Two people carry a cleaning robot by a grip at each end. This part joins the grip's two feet to the frame; 800 are needed a year.
- Two frame rails, 30 mm wide, run 126 mm to each side of the middle, with T-slots for M6 nuts in their tops.
- Each foot has a flat sole 33.5 mm wide, from 122 to 172 mm out from the middle, and is held by an M8 bolt at 156 mm. Its lock nut, 13 mm across flats, goes on from below.
- The soles must lie flat, though they cover the places over the rails.
- The grip lifts with up to 350 N, jolt included, so 175 N a foot.
- Used outdoors with bare hands.

The feet reach further out than the rails, so a flat bar has to bridge the difference. I cut it by laser from 5 mm 5052: 350 x 34 mm with rounded corners, just larger than the soles.

The bar lies about 30 mm under the grip, where bare fingers can touch it, and the laser leaves its edges square and sharp. So after cutting, the outer edges are broken by 0.5 mm all round, above and below. The flat that remains is 33 mm wide: the soles reach 0.25 mm over the broken edge on each side, but stay within the bar.

The rail screws at ±126 lie under the feet. Their holes are countersunk, 13.4 mm across, so the M6 heads end flush. The cone is 3.4 mm deep, and 1.6 mm of plate remains under it.

The M8 holes at ±156 are 15 mm outside the rails' edges, which leaves room for the nut and a spanner.

With 175 N at the bolt and 30 mm to the rail screw, the moment is 5.3 N m. Counting only the metal beside the countersink, 20.6 x 5 mm less the broken edges, that is 62 MPa. The sheet yields at well over twice that.

The model, in CadQuery:

```python
"""Handle bar."""

import cadquery as cq

CLEAR = {2.5: 2.7, 3: 3.4, 4: 4.5, 5: 5.5, 6: 6.6, 8: 9}
SUNK_HEAD = {6: (13.44, 3.72, 4)}
RAIL_X = 126
PLATE_R = 2
HANDLE_L = 280
FLAT_L, FLAT_W, FLAT_T = 350, 34, 5
EDGE = 0.5  # broken all round, for bare hands
FOOT_SOCKET = 18
FOOT_SCREW = 34
FOOT_X = HANDLE_L / 2 - FOOT_SOCKET
SIDES = (1, -1)


bar = (
    cq.Workplane("XY")
    .box(FLAT_L, FLAT_W, FLAT_T, centered=(True, True, False))
    .edges("|Z")
    .fillet(PLATE_R)
    .faces("|Z")
    .edges()
    .chamfer(EDGE)
    .faces(">Z")
    .workplane(origin=(0, 0, FLAT_T))
    .pushPoints([(side * (FOOT_X + FOOT_SCREW), 0) for side in SIDES])
    .hole(CLEAR[8])
    .faces(">Z")
    .workplane(origin=(0, 0, FLAT_T))
    .pushPoints([(side * RAIL_X, 0) for side in SIDES])
    .cskHole(CLEAR[6], SUNK_HEAD[6][0], 90)
)

result = bar
```
